Each shoulder of the robot has a round lamp. We need the plain disc in its middle, which also keeps the circuit board behind it in place.

Take the back of the disc as z = 0. Round its edge lies an opal light ring, with a bore of 90 mm and 3 mm thick, which will be bonded to it and should end flush. The board's front lies at z = -8.4. It is 1.6 mm thick, with 3.2 mm holes 28 mm to each side of the centre. It rests on a plastic floor, and two 2.9 mm tapping screws come through floor and board from behind. They reach 6.9 mm past the board's front.

No screws may show outside. Loads are a hand's touch and cleaning. 600 a year.

Disc and board can share the same two screws, if the disc brings its own bosses. They are 8.4 mm long, so they just reach the board and clamp it to the floor behind. The screws come from the back, and the face stays plain.

The disc is 89.6 mm across, which leaves 0.2 mm all round for the glue, and 3 mm thick, to end flush with the ring.

Each boss is about 6 mm across with a 2.3 mm pilot hole, so 1.75 mm of wall remains for the thread. The hole runs the full 8.4 mm, and the screw's 6.9 mm never reaches the disc. The bosses taper slightly, to leave the mould.

I mould it in ABS. Disc and bosses open in one straight direction, so the tool is small and simple, and 600 a year justify it.

CAD program (build123d, mm):

```python
"""Pad cap."""

import functools
from build123d import *

ABOVE, BELOW = (Align.CENTER, Align.CENTER, Align.MIN), (Align.CENTER, Align.CENTER, Align.MAX)
CUT = Mode.SUBTRACT
HANDS = (1, -1)  # one boss on each side of the centre
PILOT = 2.3  # for tapping screws of 2.9
WIDE_BOND = 0.2
RING_BORE = 90
RING_T = 3
EAR_FLOOR = 13
EAR_BOARD_SCREWS = 28
BOARD_T = 1.6


def both(points):
    return [(hand * x, y) for hand in HANDS for x, y in points]


def drilled(points, d, z=0, depth=None):
    """Upright holes: through all, or from z up (depth > 0) or down."""
    low, high = (-500, 900) if depth is None else sorted((z, z + depth))
    return [Solid.make_cylinder(d / 2, high - low, Plane((x, y, low))) for x, y in points]


@functools.cache
def make_pad_cap():
    """With the light ring bonded round it, it is the lid of a side pad; its two bosses clamp the ring board."""
    bosses, length = both([(EAR_BOARD_SCREWS, 0)]), EAR_FLOOR - RING_T - BOARD_T
    with BuildPart() as cap:
        Cylinder(RING_BORE / 2 - WIDE_BOND, RING_T, align=ABOVE)
        with Locations(bosses):
            Cone(2.9, 3, length, align=BELOW)
        add(drilled(bosses, PILOT, 0, -length), mode=CUT)
    return cap.part


result = make_pad_cap()
```
